A small brushless motor, running at up to 38,000 rpm with 2.7 mN m at stall, drives a 4:1 planetary stage through this gear. Its shaft is 1 mm thick with a flat that leaves 0.85 mm over the last 1.6 mm, ends 3 mm ahead of the motor's face, and runs in bearings too small to take a pressing force. The gear meshes with three bronze planets of 9 teeth, module 0.3, 25° flanks and shift 0.2, 1.6 mm wide, 2.8 mm off the axis, inside a fixed ring of 27 teeth; along the shaft there is room from 1.4 to 3.2 mm ahead of the motor, all of it greased, and 3,000 are needed a year.

The ratio fixes the teeth: 1 + 27/z = 4 gives nine. So few would be undercut without a shift of at least 1 − 9 sin² 25° / 2 = 0.196. At 0.2, the same as the planets, the pair also runs at the 2.8 mm asked for.

It is hobbed from 42CrMo4 bar sold at 30 HRC. That is harder than the bronze it meets and still cuts, so nothing this small has to be hardened and then trued.

The width is 1.6 mm, the length of the shaft's flat. The bore copies the shaft with 0.02 mm of play: 1.02 mm, and 0.87 mm across the flat. The gear slips on and is bonded. The flat carries the torque, and no force goes through the motor's bearings. Between bore and tooth root 0.52 mm of steel remains.

CAD program (CadQuery, mm):

```python
"""Motor pinion. z = 0 is the shaft's end, 3 mm ahead of the motor's face; +Z points to the motor."""

from math import acos, cos, degrees, pi, radians, sin, tan
import cadquery as cq

CLOSE = 0.02  # play of the bonded bore on the shaft
MODULE = 0.3
PINION_TEETH = 9
PRESSURE_ANGLE, SHIFT, BACKLASH = 25, 0.2, 0.025
PINION_D, PINION_ROOT = 3.4, MODULE * (PINION_TEETH - 2.5 + 2 * SHIFT)
FACE_W = 1.6
SHAFT_D = 1
SHAFT_FLAT = 0.85


def polar(radius, angle):
    return radius * cos(radians(angle)), radius * sin(radians(angle))


def half_tooth(teeth, shift, thinning, radius):
    """Half the angle that an involute tooth takes up at a radius."""
    pressure = radians(PRESSURE_ANGLE)
    local = acos(min(1, MODULE * teeth / 2 * cos(pressure) / radius))
    thickness = MODULE * (pi / 2 + 2 * shift * tan(pressure)) - thinning
    return degrees(thickness / (MODULE * teeth) + tan(pressure) - pressure - tan(local) + local)


def toothed_outline(teeth, shift, thinning, root_d, tip_d):
    """Involute teeth, the first on +X; below the base circle the flanks run straight to the root."""
    root, tip = root_d / 2, tip_d / 2
    start = max(root, MODULE * teeth / 2 * cos(radians(PRESSURE_ANGLE)))
    middle = (start + tip) / 2

    def flank(k, side, radius):
        return polar(radius, k * 360 / teeth + side * half_tooth(teeth, shift, thinning, radius))

    outline = cq.Workplane("XY").moveTo(*flank(0, -1, root))
    for k in range(teeth):
        if start > root:
            outline = outline.lineTo(*flank(k, -1, start))
        outline = (
            outline.threePointArc(flank(k, -1, middle), flank(k, -1, tip))
            .threePointArc(polar(tip, k * 360 / teeth), flank(k, 1, tip))
            .threePointArc(flank(k, 1, middle), flank(k, 1, start))
        )
        if start > root:
            outline = outline.lineTo(*flank(k, 1, root))
        outline = outline.threePointArc(polar(root, (k + 0.5) * 360 / teeth), flank(k + 1, -1, root))
    return outline.close()


def pinion_outline():
    return toothed_outline(PINION_TEETH, SHIFT, BACKLASH, PINION_ROOT, PINION_D)


def shaft_section(play=0):
    """The motor's shaft at its flat, which faces +X."""
    flat = SHAFT_FLAT - SHAFT_D / 2 + play / 2
    return (
        cq.Sketch()
        .circle((SHAFT_D + play) / 2)
        .push([(flat + SHAFT_D / 2, 0)])
        .rect(SHAFT_D, 2 * SHAFT_D, mode="s")
        .reset()
    )


bore = cq.Workplane("XY").placeSketch(shaft_section(CLOSE)).extrude(FACE_W)

result = pinion_outline().extrude(FACE_W).cut(bore)
```
